A steel cover closes a fan-cooled mains supply. Two jobs are open under it: insulating the cover from tall live parts, and steering the air.

Positions in mm: x from the centreline, y back from the front face, z up from the underside.
- The cover's flat inside is at z 39.2, between x ±38.65.
- Tall live parts reach z 37.1. They lie between y 64 and 229; a fan starts at y 231.
- The walls are already insulated, up to z 38.6, with inner faces at x ±38.05.
- The fan blows forward from the rear left. A finned heat sink stands from x -37 to -5, y 64 to 152. Air must pass through it, not down the open lane on its right.
- That lane is free of tall parts from y 66 to 96; low parts there may reach z 11.
- Lamp wires run lengthwise at x -3.4 to -2.3, just under the cover.
- 100,000 a year.

Both jobs can be done by one sheet of film: flame-retardant polycarbonate, 0.4 thick, self-adhesive, cut with a steel-rule die. Stuck under the cover, it leaves 1.7 above the tallest live part.

It spans x ±37.8, just inside the insulated walls, and runs from y 60 to 229, so it starts 4 ahead of the tall live parts and stops short of the fan.

The air baffle is a flap of the same film, folded down warm over a form at y 78, where the lane is free. It is 38 wide, from x -1 to 37, and hangs 27 down to z 11.8, just above the low parts. With the lane shut over most of its height, the air takes the fins. The flap starts 4 to the right of the sink, and the lamp wires pass through that gap.

A slit 2 wide parts the flap from the roof beside it, so it can fold without tearing. Most of its material comes from the roof's front right, where no film is then left ahead of the fold. That gives 19.2, from y 60 to the start of the bend at y 79.2; the flap takes 27.8 with its bend, so the flat blank has to reach 8.6 further forward there, to y 51.4.

The model, in CadQuery:

```python
"""Roof liner, as folded. x and y are as in the brief; z 0 is the film's underside, 38.8 above the supply's underside."""

import cadquery as cq

BOARD_Y = (5, 229, 258)
LINER_T = 0.4
LINER_R = 0.8
ROOF_X = 37.8
ROOF_Y = (60, BOARD_Y[1])
BAFFLE_X, BAFFLE_Y, BAFFLE_H, BAFFLE_SLIT = (-1, 37), 78, 27, 2  # a flap of the roof liner, which drives the air through the fins

(front, rear), root, slit = ROOF_Y, BAFFLE_Y + LINER_T + LINER_R, BAFFLE_X[0] - BAFFLE_SLIT

roof = (
    cq.Workplane("XY")
    .polyline([(-ROOF_X, front), (slit, front), (slit, root), (ROOF_X, root), (ROOF_X, rear), (-ROOF_X, rear)])
    .close()
    .extrude(LINER_T)
)

baffle = (
    cq.Workplane("YZ", origin=(BAFFLE_X[0], 0, 0))
    .moveTo(rear, LINER_T)
    .lineTo(root, LINER_T)
    .tangentArcPoint((BAFFLE_Y, -LINER_R), relative=False)
    .lineTo(BAFFLE_Y, -BAFFLE_H)
    .lineTo(BAFFLE_Y + LINER_T, -BAFFLE_H)
    .lineTo(BAFFLE_Y + LINER_T, -LINER_R)
    .tangentArcPoint((root, 0), relative=False)
    .lineTo(rear, 0)
    .close()
    .extrude(BAFFLE_X[1] - BAFFLE_X[0])
)

result = roof.union(baffle)
```
